- Four of these on each turret, 160 a year. Two carry one grip bar at each end of the yoke's beam.
- Datum: the beam's flat end face and the level of its underside. The face spans heights 18 to 40; it is aluminium and can be tapped 13 deep.
- Grip bar: 14 thick, 22.5 high, 140 long. Its inner face is 48 out from the beam's end and its middle at height 3.75. It is screwed on from outside.
- A cover overhangs everything above height 40.
- Slings or hands pull the bar up with 500 N, so 250 N a leg, acting 55 from the beam's end.
- Outdoors, in salt air.

The bar hangs lower than the face that carries it, so the leg is a crank. I profile it from 18 mm flat bar of 6061, which gives its whole shape in one cut, and drill it from its end. The foot covers heights 18 to 38 and stays 2 mm under the cover; the inner corners have 5.5 radii.

One M6 at height 28.5 holds the leg. Its 11 mm counterbore runs in from outside above the bar, so a key reaches it with the bar in place. Lifting tips the leg about the foot's top edge, 9.5 above the screw: 250 × 55 / 9.5 = 1.4 kN, well within an M6.

The counterbore weakens the slanted part. Even if only the two 3.5 mm walls beside it counted, 16.6 deep, 250 N × 42 mm would give 33 MPa. The outer end has an M6 thread for the bar.

The part in FreeCAD (millimetres):

```python
"""Handle leg: x out from the beam's end, y up from the level of its underside, z across the leg from its middle. Names that end in _Z are heights, along y."""

import FreeCAD as App
import Part
from FreeCAD import Vector

PITCH = {3: 0.5, 4: 0.7, 5: 0.8, 6: 1.0, 8: 1.25, 10: 1.5, 12: 1.75, 16: 2.0}  # ISO 261 coarse
TAP_DRILL = {3: 2.5, 4: 3.3, 5: 4.2, 6: 5.0, 8: 6.8, 10: 8.5, 12: 10.2, 16: 14.0}
CLEAR = {3: 3.4, 4: 4.5, 5: 5.5, 6: 6.6, 8: 9.0, 10: 11.0}  # ISO 273 medium
CBORE = {3: 6.0, 4: 8.0, 5: 9.5, 6: 11.0, 8: 14.0}
END_RISE = 18
LEG = [(0, END_RISE), (7, END_RISE), (31, -7.5), (48, -7.5), (48, 15), (35, 15), (11, 38), (0, 38)]
LEG_T = 18
BAR_H = 22.5
LEG_SCREW_Z = 28.5
LEG_SEAT = 9
BAR_Z = LEG[3][1] + BAR_H / 2


def tapped(place, direction, size, depth):
    """Blind threads: the drill goes 2.5 pitches deeper and ends in its point."""
    core, floor = TAP_DRILL[size], depth + 2.5 * PITCH[size]
    thread = Part.makeCylinder(size / 2, depth, place, direction)
    drill = Part.makeCylinder(core / 2, floor, place, direction)
    point = Part.makeCone(core / 2, 0, 0.18 * core, place + direction * floor, direction)
    return thread.multiFuse([drill, point]).removeSplitter()


def counterbored(place, direction, size, sink, depth):
    head = Part.makeCylinder(CBORE[size] / 2, sink, place, direction)
    shank = Part.makeCylinder(CLEAR[size] / 2, depth, place, direction)
    return head.fuse(shank).removeSplitter()


def make_handle_leg():
    corners = [Vector(x, y, -LEG_T / 2) for x, y in LEG]
    side = Part.Face(Part.makePolygon(corners + corners[:1]))
    leg = side.extrude(Vector(0, 0, LEG_T))
    bends = [Vector(*LEG[1], 0), Vector(*LEG[5], 0)]
    leg = leg.makeFillet(5.5, [e for e in leg.Edges if any(e.CenterOfMass.distanceToPoint(b) < 0.001 for b in bends)])

    inward = Vector(-1, 0, 0)
    leg = leg.cut(counterbored(Vector(LEG[3][0], LEG_SCREW_Z, 0), inward, 6, LEG[3][0] - LEG_SEAT, LEG[3][0]))
    leg = leg.cut(tapped(Vector(LEG[3][0], BAR_Z, 0), inward, 6, 11))
    return leg


result = make_handle_leg()
Part.show(result)
```
